This lever opens and closes one pole of a circuit breaker, turning 21° on a 2 mm pin. Positions are (forward, up) from that pin with the contacts open; levels are from the pole's middle. It carries a 1.5 mm contact arm at level 0 on a 1.5 mm pin at (-5.5, 3), and a pawl on another at (10.5, 0), which brings a 16 N push. A 4.4 mm opening spring presses down at (6.5, 3) with up to 9 N; a 3.5 mm contact spring acts forward from (-4.3, 9.5), 7 mm long, with up to 10.5 N. A latch turns on the same pin from level 1 to 4, and the case boss ends at -5.1. The latch's 4 mm boss at (0, -5.5) reaches down to level -4.8 and rests against this lever, held there by a 0.3 mm wire spring that is coiled round the pivot and braced on the lever. A case stop 10.4 mm below the pin, 5.2 to 6.8 mm forward, ends the lever's fall. As it falls it must push 2.4 mm fingers at 9.3 mm radius, 70° below forward. Red must show when closed at a window 16.5 mm forward, 2.5 mm high and centred 2.7 mm below the pin; a separate green flag shows when open. It insulates live parts from the handle. 900,000 a year.

Pins, spring seats, stops and a signal colour on one insulating lever call for a moulding. Red PBT-GF30 V0 keeps its size in warm, damp air and needs no paint.

The body is a 3 mm plate at levels -5 to -2. This leaves 3 mm below the latch for the 1.5 mm arm to swing in. The pivot hole is 2.15 mm and runs up a hub to level 0.9, just short of the latch.

Both 1.5 mm pins are pressed into blind holes. The pawl's is 5.1 mm deep, so 16 N on the overhanging pawl gives about 12 MPa at the hole's mouth. The contact spring's forward end sits in a 3.7 mm wide pocket, and a small spigot centres the opening spring.

A rim at 15.2 mm radius carries the red field, and a ribbed peg takes the green flag. Bars on both sides push the fingers as the lever falls.

CAD program (build123d, mm):

```python
"""Rocker."""

from contextlib import contextmanager
from build123d import *

DRAFT = 0.6
PLAY = 0.1
CATCH_NOTCH = (7, 22.4)
CATCH_SEAT = 10.4
PIVOT_D = 2
PIN_D = 1.5
PIN_Z = -4.2
ROCKER_LOW, ROCKER_TOP, LATCH_LOW, LATCH_TOP = -5, -2, 1, 4  # the contact arm swings between these layers
RUNNING, CRUSH, RIB_D = 0.15, 0.2, 0.6
ARM_AT = Vector(-5.5, 3)
PAWL_AT = Vector(10.5, 0)
FLAG_AT = Vector(14.1, 0).rotate(Axis.Z, -11)
FLAG_PEG = 1.6
COUPLER_R = 9.3
COUPLER_ANGLE = -70
COUPLER_D = 2.4
OPEN_SEAT, CONTACT_SEAT = Vector(6.5, 3, -3.5), Vector(-4.3, 9.5)
RIM_R = 15.2
RED = (-37, -21)
GREEN = (-19, -3)
SPRINGS = {"opening": (0.55, 4.4, 11, 19, 14.15), "contact": (0.5, 3.5, 6, 9.3, 7),
           "core": (0.3, 3.4, 8, 12, 8), "catch": (0.4, 2.8, 14, 15, CATCH_NOTCH[1] - CATCH_SEAT)}


@contextmanager
def layer(start, end, mode=Mode.ADD, plane=Plane.XY, drafted=True):
    """Extrudes the sketch of its block from start to end. Moulded walls over 3 mm get draft."""
    with BuildSketch(plane.offset(start), mode=Mode.PRIVATE) as sketch:
        yield
    solids = [Solid.extrude(face, plane.z_dir * (end - start)) for face in sketch.sketch.faces()]
    if drafted and abs(end - start) > 3:
        lean = DRAFT if end > start else -DRAFT
        solids = [s.draft(s.faces().filter_by(plane, reverse=True), plane.offset(start), lean) for s in solids]
    add(solids, mode=mode)


def cut(start, end, **how):
    return layer(start, end, Mode.SUBTRACT, **how)


def outline(*points, mode=Mode.ADD):
    face = Face(Wire.make_polygon(points))
    add(face if face.normal_at().Z > 0 else -face, mode=mode)


def rects(*boxes, mode=Mode.ADD):
    for x0, y0, x1, y1 in boxes:
        outline((x0, y0), (x1, y0), (x1, y1), (x0, y1), mode=mode)


def discs(d, *places, mode=Mode.ADD):
    with Locations(*(places or [(0, 0)])):
        Circle(d / 2, mode=mode)


def ribbed(d, *places):
    """Pegs for holes of size d, each with three crush ribs."""
    discs(d - PLAY, *places)
    with Locations(*(places or [(0, 0)])), PolarLocations((d + CRUSH - RIB_D) / 2, 3):
        Circle(RIB_D / 2)


def sector(inner, outer, start, end):
    arcs = [Edge.make_circle(r, start_angle=start, end_angle=end) for r in (outer, inner)]
    add(Face(Wire([*arcs, *(Edge.make_line(arcs[0] @ u, arcs[1] @ u) for u in (0, 1))])))


# Carries pawl and contact arm; its red rim stands behind the window when the contacts are shut
with BuildPart() as part:
    with layer(ROCKER_TOP, ROCKER_LOW):
        discs(6)
        sector(9, RIM_R, RED[0], GREEN[1])
        outline((-2, -2), (2, -2), (2, -6.5), (3.8, -6.5), (5.2, -10.4), (6.9, -10.4), (9, -6.5), (13, -0.7), (11.5, 2.2),
                (9, OPEN_SEAT.Y), (3.9, OPEN_SEAT.Y), (3.9, 12.4), (-1, 12.4), (-8.9, 10.8), (-8.9, 8.4), (-7, 6), (-7.9, 3), (-7.2, 1.2))
        outline((5.8, 2.9), (7.2, 2.9), (7, 5), (6, 5))  # spigot of the opening spring
    with layer(ROCKER_TOP, LATCH_LOW - PLAY):
        discs(4)
        discs(3.8, PAWL_AT)
        ribbed(FLAG_PEG, FLAG_AT)
        discs(2, (-7.7, CONTACT_SEAT.Y))  # stop of the contact arm
        sector(RIM_R - 1, RIM_R, *RED)
    with layer(ROCKER_TOP, -0.85):
        discs(3.6, ARM_AT)
        discs(1.6, (5.2, -0.8))  # peg of the latch spring
    with layer(ROCKER_TOP, 2.5):  # stops of the pawl, and seat of the contact spring
        discs(3, (11.5, -5.9))
        discs(1.6, (6.65, 1.6))
        rects((1.2, 6.7, 3.9, 12.3))
        rects((0, 7.65, CONTACT_SEAT.X + SPRINGS["contact"][4], 11.35), mode=Mode.SUBTRACT)
    for end in (ROCKER_LOW, LATCH_TOP):  # drives the trip couplers as the contacts open
        with layer(ROCKER_TOP, end), Locations(Rot(Z=COUPLER_ANGLE)):
            rects((COUPLER_R - 0.7, COUPLER_D / 2, COUPLER_R + 1.7, COUPLER_D / 2 + 1.6))
    with cut(ROCKER_LOW, LATCH_LOW, drafted=False):
        discs(PIVOT_D + RUNNING)
    with cut(PIN_Z, LATCH_LOW, drafted=False):
        discs(PIN_D, ARM_AT, PAWL_AT)

result = part.part
```
